Operators close the vise with this bar, pulling with both hands at its end, up to 450 N. It must put at least 90 Nm on the screw.

It hinges in a fork on the screw's end. Datum is the hinge pin, 8 mm in diameter and square to the screw's axis. The fork's gap is 14 mm; its root is a flat 17.7 mm from the pin and 38 mm wide. The bar swings from straight out, for quick spinning, to 12 degrees past square on either side, where it must rest against the root. In that position the pull acts along the pin's direction, so the bar tries to twist in the fork.

Bare, wet hands hold it all day. We fit 3,000 a year.

Folded 12 degrees past square, a bar 220 mm long from pin to ball centre has a lever of 215 mm, so 450 N gives 97 Nm. A flat eye, a tapered round bar and a ball in one piece suit a drop forging, in C45, with 6 degrees of draft on the eye. Zinc plating keeps it clean in wet hands.

The bar tapers from 18 mm at the root to 13 mm at the 32 mm ball. Bending is worst where it leaves the eye, at about 160 N/mm².

The eye is forged 16 mm thick and its cheeks are milled to 13.85 mm. That leaves 0.15 mm in the fork, so the cheeks take the twist and not the pin. The hole is 8.1 mm, free on the pin. The eye's end has a 16 mm radius, which clears the root, and its sides taper 7 degrees so that they meet the root at the required angle.

The part in build123d (millimetres):

```python
"""Handle bar."""

from math import cos, radians, sin, tan
from build123d import *

DRAFT = 2
FORGE_DRAFT = 6
FORK_GAP = 14
PIN_D = 8
EYE_R, EYE_L, EYE_T, EYE_FLAT, EYE_TAPER, EYE_PLAY, PIN_PLAY = 16, 33, 16, 25, 7, 0.15, 0.1  # the cheeks take the torque before the pin does
BAR_L, BAR_ROOT_D, BAR_TIP_D, BALL_D = 220, 18, 13, 32


def level(shape, z):
    return shape.edges().filter_by(lambda e: abs(e.bounding_box().min.Z - z) + abs(e.bounding_box().max.Z - z) < 0.01)


def slope(angle):
    return tan(radians(angle))


def turned(outline, axis=Axis.Z):
    """A solid of revolution from (radius, place along the axis) corners."""
    with BuildPart() as solid:
        with BuildSketch(Plane.XZ):
            Polygon(*[p if axis == Axis.Z else p[::-1] for p in outline], align=None)
        revolve(axis=axis)
    return solid.part


def drafted(plan, height, radius=0, angle=DRAFT):
    """A pad that narrows upward by the draft angle; its top edge is rounded only if a radius is given."""
    pads = []
    for face in plan.faces():
        with BuildPart() as pad:
            extrude(face, height, dir=(0, 0, 1))
            draft(pad.faces().filter_by(Axis.Z, reverse=True), Plane.XY, angle)
            if radius:
                fillet(level(pad, height), radius)
        pads.append(pad.part)
    return Part() + pads


def bar_forging():
    """The bar before its eye is milled and drilled."""
    with BuildPart() as bar:
        with BuildSketch() as eye:
            Circle(EYE_R)
            x, y = EYE_R * sin(radians(EYE_TAPER)), EYE_R * cos(radians(EYE_TAPER))
            shoulder = y - (EYE_L - x) * slope(EYE_TAPER)
            Polygon((x, -y), (EYE_L, -shoulder), (EYE_L, shoulder), (x, y), align=None)
            fillet(eye.vertices().group_by(Axis.X)[-1], 4)
        add(drafted(eye.sketch, EYE_T / 2, angle=FORGE_DRAFT))
        mirror(about=Plane.XY)
        add(turned([(0, EYE_L - 6), (EYE_T / 2 - 1, EYE_L - 6), (BAR_ROOT_D / 2, EYE_L + 1), (BAR_TIP_D / 2, BAR_L), (0, BAR_L)], Axis.X))
        with Locations(Location((BAR_L, 0, 0), (0, 90, 0))):
            Sphere(BALL_D / 2)
    return bar.part


with BuildPart() as bar:
    add(bar_forging())
    with Locations(*[(EYE_FLAT, 0, side * (FORK_GAP - EYE_PLAY + EYE_T) / 2) for side in (-1, 1)]):
        Box(2 * EYE_L, 2 * EYE_L, EYE_T, align=(Align.MAX, Align.CENTER, Align.CENTER), mode=Mode.SUBTRACT)
    Hole((PIN_D + PIN_PLAY) / 2)

result = bar.part
```
